We need one plate a year to close the back of a figure's pelvis. It ties two aluminium end pieces together and steadies the actuator between them.

Datum is the actuator's axis, on the plane of the end pieces' back edges. The end pieces are 14 mm thick and their outer faces are 55 mm to each side. Each has M5 threads 48 mm from the axis, at 23 mm above it and 16 and 35 mm below. The actuator's case is 76 mm in diameter and ends flush with the datum plane. Its 44 mm output stands 11 mm out, and an arm of the spine swings on the output's end. The arm rises from there, 54 mm wide and rounded below the axis, and leans up to 22 degrees to each side.

When the figure bows, the case presses sideways with about 550 N. The brake in the free leg's drive can put 80 N m between the end pieces, shared with a similar front plate.

The gap behind the pelvis sets the thickness: the spine's arm swings 11 mm out, so the plate is 10 mm and clears it by 1 mm. The screws' heads stand 3 mm out of the plate, but the arm passes beside them: at 22 degrees it clears the upper ones by over 4 mm.

On the inner side a collar 5 mm deep, bored 76.3 mm, goes over the end of the actuator's case. Its lead-in and the 1 mm chamfer on the case leave 3.5 mm to bear, so the 550 N spreads to 550/(76 × 3.5) = 2.1 MPa. The collar's outside is 81.4 mm, so it also drops between the end pieces, which are 82 mm apart. A 46 mm hole lets the output through, and a round of 82 mm backs the collar where it reaches above the plate's edge.

Front and back plates, 70 mm apart between their middles, take the leg's 80 N m as about 1,100 N each. At the screws, 48 mm from the axis, the holes leave a section modulus of about 5,300 mm³, so this bends the plate to 1,100 × 48/5,300 = some 10 MPa there. PA12 bears that easily. Sintering forms the collar and the sunk screw seats on opposite faces without supports, and the 0.3 mm of play needs no machining.

The part in build123d (millimetres):

```python
"""Pelvis back."""

import math
from build123d import *

LEG_SPAN = 180
LEAD = 0.5  # lead-in chamfer
SLIP = 0.3  # on the diameter, where a face is left as printed
CLEAR = {2: 2.4, 2.5: 2.9, 3: 3.4, 4: 4.5, 5: 5.5, 6: 6.6, 8: 9}
HEAD = {2: 3.8, 2.5: 4.5, 3: 5.5, 4: 7, 5: 8.5, 6: 10, 8: 13}


def circle(count, d, start=0, centre=(0, 0)):
    """Points spread evenly on a circle of diameter d."""
    return arc([start + k * 360 / count for k in range(count)], d / 2, centre)


def arc(angles, r, centre=(0, 0)):
    return [(centre[0] + r * math.cos(math.radians(a)), centre[1] + r * math.sin(math.radians(a))) for a in angles]


def grid(xs, ys):
    return [(x, y) for x in xs for y in ys]


CENTRE = [(0, 0)]
ACTUATORS = {  # case diameter and length, output diameter and height, thread, case screws, output screws
    "bend": (76, 60, 44, 11, 4, circle(4, 62, 45), circle(6, 32)),
    "lift": (57, 56, 36, 4, 3, circle(4, 44, 45), circle(6, 27)),
    "roll": (53, 43, 32, 3, 3, circle(4, 42, 45), circle(4, 24, 45)),
    "twist": (46, 32, 26, 7, 3, circle(4, 38, 45), circle(4, 18, 45))}
HIP_MIDDLE = 35
PELVIS_HALF = LEG_SPAN / 2 - HIP_MIDDLE
YOKE_T = 14
YOKE_Z = (-42, 30)
PELVIS_PLATE_T = 10
PELVIS_SCREW_SEAT = 8
YOKE_SCREWS = (-35, -16, 23)
PELVIS_SCREWS = grid((YOKE_T / 2 - PELVIS_HALF, PELVIS_HALF - YOKE_T / 2), YOKE_SCREWS)


def outline(points, radius=0):
    with BuildSketch() as sketch:
        Polygon(*points, align=None)
        if radius:
            fillet(sketch.vertices(), radius)
    return sketch.sketch


def oblong(x0, x1, y0, y1, radius=0):
    return outline([(x0, y0), (x1, y0), (x1, y1), (x0, y1)], radius)


def slab(sketch, z0, z1, on=Plane.XY, mode=Mode.ADD):
    extrude(on.offset(z0) * sketch, z1 - z0, dir=on.z_dir, mode=mode)


def disc(d, z0, z1, at=CENTRE, on=Plane.XY, mode=Mode.ADD):
    with Locations(*[on.location * Pos(x, y, (z0 + z1) / 2) for x, y in at]):
        Cylinder(d / 2, abs(z1 - z0), mode=mode)


def holes(d, z0, z1, at=CENTRE, on=Plane.XY):
    disc(d, z0, z1, at, on, Mode.SUBTRACT)


def turned(profile, at=CENTRE, on=Plane.XY, mode=Mode.ADD):
    """A profile of (radius, z), revolved."""
    body = Solid.revolve((Plane.XZ * outline(profile)).face(), 360, Axis.Z)
    with Locations(*[on.location * Pos(x, y) for x, y in at]):
        add(body, mode=mode)


def seat(d, mouth, floor, at=CENTRE, on=Plane.XY):
    """A bore with a lead-in at its mouth."""
    inward = math.copysign(LEAD, floor - mouth)
    turned([(0, mouth), (d / 2 + LEAD, mouth), (d / 2, mouth + inward), (d / 2, floor), (0, floor)], at, on, Mode.SUBTRACT)


def spigot(d, root, tip, at=CENTRE, on=Plane.XY):
    """A boss with a lead-in at its tip."""
    back = math.copysign(LEAD, root - tip)
    turned([(0, root), (d / 2, root), (d / 2, tip + back), (d / 2 - LEAD, tip), (0, tip)], at, on)


def screw_holes(size, top, head, bottom, at, on=Plane.XY):
    """Clearance holes from the head's seat to the bottom, counterbored from the top."""
    holes(CLEAR[size], head, bottom, at, on)
    if top != head:
        holes(HEAD[size] + 0.8, top, head, at, on)


def pelvis_plate():
    """Joins the yokes' edges: x across the pelvis, y up the spine."""
    slab(oblong(-PELVIS_HALF, PELVIS_HALF, *YOKE_Z, 3), 0, PELVIS_PLATE_T)
    disc(82, 0, PELVIS_PLATE_T)
    screw_holes(5, PELVIS_PLATE_T, PELVIS_SCREW_SEAT, 0, PELVIS_SCREWS)


with BuildPart() as plate:
    pelvis_plate()
    spigot(2 * (PELVIS_HALF - YOKE_T) - 0.6, 0, -5)  # bears the actuator's case at its output end
    seat(ACTUATORS["bend"][0] + SLIP, -5, 0)
    seat(ACTUATORS["bend"][2] + 2, 0, PELVIS_PLATE_T)

result = plate.part
```
